- Closes the underside of a small outdoor servo and keeps dust and splashes off its electronics.
- Datum: middle of the outer face, z up into the servo.
- Case above: 40 × 20 mm, joint at z 2, with an oval recess of radius 8.75 about x = ±10, 1.3 deep. A 0.6 mm seal cord lies round the joint, in a rebate of the case with radius 9.55, 0.43 deep.
- Circuit board: underside at z 2.5, oval of radius 7.85. Screw heads hang to z 1.2 and live solder pins to z 1.5; a 0.2 mm insulating sheet goes beneath them.
- Four M2 screws at (±17.8, ±7.8), heads 3.8 across and 1.2 high, which may not stand proud.
- A soft lead boot, 6.1 wide, is squeezed into a 5.6 mm wide notch of the case and clamped against the cover at x = -20.
- Yearly need: 2,000.

Only 1.2 mm lies between the outer face and the lowest screw head, and the insulating sheet takes 0.2 of it. I mill the floor down to 0.8 mm, which leaves 0.2 mm under the heads. The piece is 6061-T6, anodised.

An oval lip of radius 8.72 rises 1.2 mm and locates the cover with 0.03 mm of play a side. It is 0.1 short of the recess's floor, so the joint face closes first. The lip also forms the inner wall for the seal cord. Under the lead boot it is cut down to the seal's height, which makes room for the boot and still backs the cord.

The corners are notched 1.3 deep, so the screw heads sit 0.1 below the surface with 0.7 mm of metal to pull on. The notches stay 0.9 mm clear of the hollow inside.

The part in FreeCAD (millimetres):

```python
"""Bottom cover."""

import math
import FreeCAD as App
import Part
from FreeCAD import Vector

LENGTH, WIDTH = 40, 20
CORNER = 0.8  # chamfer of the upright corners
COVER_H = 2
LEAD_IN = 0.3  # the lip's outer edge is chamfered by half of this
OUTPUT_X = -10
MOTOR_X = 10
CASE_SCREW_X = 17.8
CASE_SCREW_Y = 7.8
CASE_NOTCH_R = 2.1
M2_CLEAR = 2.2
CASE_NOTCH_H = 1.3
SEAT_R = 8.75
COVER_PLAY = 0.03
SEAL_H = 0.43
COVER_FLOOR, COVER_LIP_H, COVER_ROOM_R = 0.8, 1.2, 8
COVER_TOP = COVER_H + COVER_LIP_H
NOTCH_W = 5.6
CASE_SCREWS = [(sx * CASE_SCREW_X, sy * CASE_SCREW_Y) for sx in (-1, 1) for sy in (-1, 1)]


def upright_edges(shape):
    return [e for e in shape.Edges if e.BoundBox.ZLength > 0.1]


def oval(radius, z=0):
    a = Vector(OUTPUT_X, -radius, z)
    b = Vector(MOTOR_X, -radius, z)
    c = Vector(MOTOR_X, radius, z)
    d = Vector(OUTPUT_X, radius, z)
    return Part.Face(Part.Wire([
        Part.LineSegment(a, b).toShape(),
        Part.Arc(b, Vector(MOTOR_X + radius, 0, z), c).toShape(),
        Part.LineSegment(c, d).toShape(),
        Part.Arc(d, Vector(OUTPUT_X - radius, 0, z), a).toShape(),
    ]))


def corner_notch(x, y):
    size = 4 * CASE_NOTCH_R
    cx = x + math.copysign(CASE_NOTCH_R, x)
    cy = y + math.copysign(CASE_NOTCH_R, y)
    notch = Part.makeBox(size, size, CASE_NOTCH_H, Vector(cx - size / 2, cy - size / 2, 0))
    return notch.makeFillet(CASE_NOTCH_R - 0.1, upright_edges(notch))


plate = Part.makeBox(LENGTH, WIDTH, COVER_H, Vector(-LENGTH / 2, -WIDTH / 2, 0))
plate = plate.makeChamfer(CORNER, upright_edges(plate))

# locating lip
lip = oval(SEAT_R - COVER_PLAY).extrude(Vector(0, 0, COVER_TOP))
lip = lip.makeChamfer(LEAD_IN / 2, [e for e in lip.Edges if abs(e.CenterOfMass.z - COVER_TOP) < 1e-6])
cover = plate.fuse(lip).removeSplitter()

cover = cover.cut(oval(COVER_ROOM_R, COVER_FLOOR).extrude(Vector(0, 0, COVER_TOP)))

# under the lead's boot the lip is only as high as the seal
cover = cover.cut(Part.makeBox(NOTCH_W, NOTCH_W, COVER_LIP_H,
                               Vector(-LENGTH / 2 - NOTCH_W / 2, -NOTCH_W / 2, COVER_H + SEAL_H)))

for x, y in CASE_SCREWS:
    cover = cover.cut(corner_notch(x, y))
    cover = cover.cut(Part.makeCylinder(M2_CLEAR / 2, COVER_H, Vector(x, y, 0)))

result = cover.removeSplitter()
Part.show(result)
```
